The axle of a left flat bicycle pedal screws into a 12 mm deep crank eye (9/16 inch x 20 tpi, left hand), is tightened to 40 N m against the crank's face with a 15 mm pedal spanner, and carries up to 1,500 N at 59.5 mm from that face, in mud and rain. Measured from the same face, a 3 mm long rubber seal with a 14.7 mm hole sits against a shoulder at 12.5 mm and wants 5% of stretch; 14 balls of 3.175 mm run directly on the axle at 20.05 mm, on a 14.67 mm pitch circle, pushing toward the crank at 50 degrees; and a second row at 94.45 mm runs on a screwed ring, bored 6.2 mm plain from 93.5 mm and threaded M6 x 0.75 from 97.5 to 102.5 mm. Against that ring go a 1 mm washer, whose 1.6 mm wide tab reaches to 1.35 mm from the axis, and a 3 mm nut, all inside a cap at 109 mm; we need 100,000 a year.

It is a cantilever with a hard ball track on it, so I choose 16MnCr5: cold forged from wire, threads rolled, case-hardened, the track ground, then painted black on the collar's outside only, as paint would spoil the track, the threads and the seat on the crank.

The rows share 1,500 N as 705 and 795 N. At the track the axle is 11.45 mm thick and sees 795 x 74.4 / 147 = 400 MPa. The moment falls from there, so the shank tapers from 11.5 to 7 mm. The relief behind the crank thread is 12.6 mm thick and sees 460 MPa; the 6 mm key socket stops 3.5 mm short of it.

The track's radius is 1.65 mm, just over the ball's 1.59. An 18 mm collar gives the crank a seat and the seal its shoulder, with flats at 14.9 mm. The seal's land is 15.5 mm, which stretches it 5%.

A plain 6 mm length reaches into the ring, so the thread starts 2.3 mm past the balls, where little bending is left. A 1.8 mm slot takes the washer's tab.

CAD program (FreeCAD, mm):

```python
"""Spindle. Z is its axis, from its crank end; the crank's face, from which the brief measures, is at z = 11.5."""

import FreeCAD as App
import Part
from FreeCAD import Vector
from math import cos, radians, sin, tan

BODY_Z0 = 24
BALL_D, RACE_R, TRACK_R, CONTACT_ANGLE, END_PLAY = 3.175, 1.8, 1.65, 50, 0.04  # the balls' outer races are cups pressed into the pedal; the angle is that before pressing, which lowers it
CUP_WALL = 0.8
CRANK_CUP_D = 19.6
CRANK_CUP_Z = 34
CUP_CORNER = RACE_R + CUP_WALL
TRACK_SHIFT = RACE_R + TRACK_R - BALL_D
TRACK_DR, TRACK_DZ = TRACK_SHIFT * cos(radians(CONTACT_ANGLE)), TRACK_SHIFT * sin(radians(CONTACT_ANGLE)) - END_PLAY / 2
CRANK_TRACK_R, CRANK_TRACK_Z = CRANK_CUP_D / 2 - CUP_CORNER + TRACK_DR, CRANK_CUP_Z - CUP_CORNER + TRACK_DZ
CRANK_THREAD = 14.29
CRANK_LENGTH = 11.5
CRANK_CHAMFER, RELIEF_D, RELIEF_WIDTH, RELIEF_R = 0.7, 12.6, 1.5, 1
COLLAR_D, COLLAR_Z1, COLLAR_CHAMFER, FLATS, FLATS_Z1 = 18, BODY_Z0, 0.4, 14.9, 18.5  # for a 15 mm pedal spanner
GROOVES, GROOVE_STEP, GROOVE_DEPTH = 19, 5, 0.2  # on each round side of the collar: the mark of a left pedal
SOCKET, SOCKET_DEPTH = 6.1, 6.5  # for a 6 mm hexagon key
LAND_D, LAND_LEAD, LAND_LEAD_LENGTH = 15.5, 0.3, 1  # the seal sits here
SHANK_D, SHANK_Z0, SHANK_Z1, NECK_D, NECK_Z0, NECK_Z1 = 11.5, 33, 36, 7, 98, 102.5  # the taper keeps the bending stress even
TIP_THREAD = 6
TIP_Z1 = 119.1
TIP_CHAMFER = 0.5
PILOT_Z0, PILOT_Z1 = 104.5, 107.7  # a plain length reaches into the screwed ring, so that the thread begins where there is little bending
KEYWAY_WIDTH, KEYWAY_FLOOR, KEYWAY_Z0, KEYWAY_RUNOUT_R = 1.8, 1.2, 113.5, 5


def turned(points, *rounds):
    """A solid about Z from an outline of (radius, z); each of rounds is a corner of it and its radius."""
    radii = dict(rounds)
    corners = [Vector(r, 0, z) for r, z in points]
    edges = []
    start = corners[0]
    for i in range(1, len(corners)):
        corner = corners[i]
        if points[i] in radii:
            radius = radii[points[i]]
            back = (corners[i - 1] - corner).normalize()
            ahead = (corners[i + 1] - corner).normalize()
            half = back.getAngle(ahead) / 2
            first = corner + back * (radius / tan(half))
            middle = corner + (back + ahead).normalize() * (radius / sin(half) - radius)
            last = corner + ahead * (radius / tan(half))
            edges.append(Part.LineSegment(start, first).toShape())
            edges.append(Part.Arc(first, middle, last).toShape())
            start = last
        else:
            edges.append(Part.LineSegment(start, corner).toShape())
            start = corner
    edges.append(Part.LineSegment(start, corners[0]).toShape())
    face = Part.Face(Part.Wire(edges))
    return face.revolve(Vector(0, 0, 0), Vector(0, 0, 1), 360).removeSplitter()


def stem():
    """The spindle's outline from the ball track to the tip's thread."""
    return [(SHANK_D / 2, SHANK_Z0), (SHANK_D / 2, SHANK_Z1), (NECK_D / 2, NECK_Z0), (NECK_D / 2, NECK_Z1), (TIP_THREAD / 2, PILOT_Z0), (TIP_THREAD / 2, PILOT_Z1)]


def prism(sides, diameter, height, base):
    """An upright regular prism, its diameter over corners, with a corner towards +x."""
    angles = [radians(360 / sides * i) for i in range(sides)]
    corners = [base + Vector(cos(a), sin(a), 0) * (diameter / 2) for a in angles]
    return Part.Face(Part.makePolygon(corners + corners[:1])).extrude(Vector(0, 0, height))


neck, track = (RELIEF_D / 2, CRANK_LENGTH), (CRANK_TRACK_R - TRACK_R, CRANK_TRACK_Z - TRACK_R)
relief_z, crest, collar, tip = CRANK_LENGTH - RELIEF_WIDTH, CRANK_THREAD / 2, COLLAR_D / 2, TIP_THREAD / 2
shaft = turned([(0, 0), (crest - CRANK_CHAMFER, 0), (crest, CRANK_CHAMFER), (crest, relief_z - (crest - neck[0])), (neck[0], relief_z), neck,
                (collar - COLLAR_CHAMFER, CRANK_LENGTH), (collar, CRANK_LENGTH + COLLAR_CHAMFER), (collar, COLLAR_Z1),
                (LAND_D / 2, COLLAR_Z1), (LAND_D / 2, track[1] - LAND_LEAD_LENGTH), (LAND_D / 2 - LAND_LEAD, track[1]), track, (track[0], CRANK_TRACK_Z + 0.1),
                *stem(), (tip, TIP_Z1 - TIP_CHAMFER), (tip - TIP_CHAMFER, TIP_Z1), (0, TIP_Z1)],
               (neck, RELIEF_R), ((neck[0], relief_z), RELIEF_R), (track, TRACK_R))

flats = [
    Part.makeBox(COLLAR_D, COLLAR_D, FLATS_Z1 - CRANK_LENGTH, Vector(x, -COLLAR_D / 2, CRANK_LENGTH))
    for x in (FLATS / 2, -FLATS / 2 - COLLAR_D)
]
spindle = shaft.cut(flats)
groove = prism(4, 2 * GROOVE_DEPTH, FLATS_Z1 - CRANK_LENGTH, Vector(collar, 0, CRANK_LENGTH))
groove_span = GROOVE_STEP * (GROOVES - 1)
for side in (90, 270):
    grooves = [
        groove.rotated(Vector(0, 0, 0), Vector(0, 0, 1), side - groove_span / 2 + GROOVE_STEP * i)
        for i in range(GROOVES)
    ]
    spindle = spindle.cut(grooves)

socket = prism(6, SOCKET / cos(radians(30)), SOCKET_DEPTH, Vector(0, 0, 0))

keyway_side = -KEYWAY_WIDTH / 2
keyway_back = KEYWAY_FLOOR + 2 * KEYWAY_RUNOUT_R
floor_top = Vector(KEYWAY_FLOOR, keyway_side, TIP_Z1)
floor_end = Vector(KEYWAY_FLOOR, keyway_side, KEYWAY_Z0)
runout = Vector(KEYWAY_FLOOR + KEYWAY_RUNOUT_R, keyway_side, KEYWAY_Z0 - KEYWAY_RUNOUT_R)
back_end = Vector(keyway_back, keyway_side, KEYWAY_Z0)
back_top = Vector(keyway_back, keyway_side, TIP_Z1)
keyway_outline = Part.Wire([
    Part.LineSegment(floor_top, floor_end).toShape(),
    Part.Arc(floor_end, runout, back_end).toShape(),
    Part.LineSegment(back_end, back_top).toShape(),
    Part.LineSegment(back_top, floor_top).toShape(),
])
keyway = Part.Face(keyway_outline).extrude(Vector(0, KEYWAY_WIDTH, 0))

result = spindle.cut(socket).cut(keyway)
Part.show(result)
```
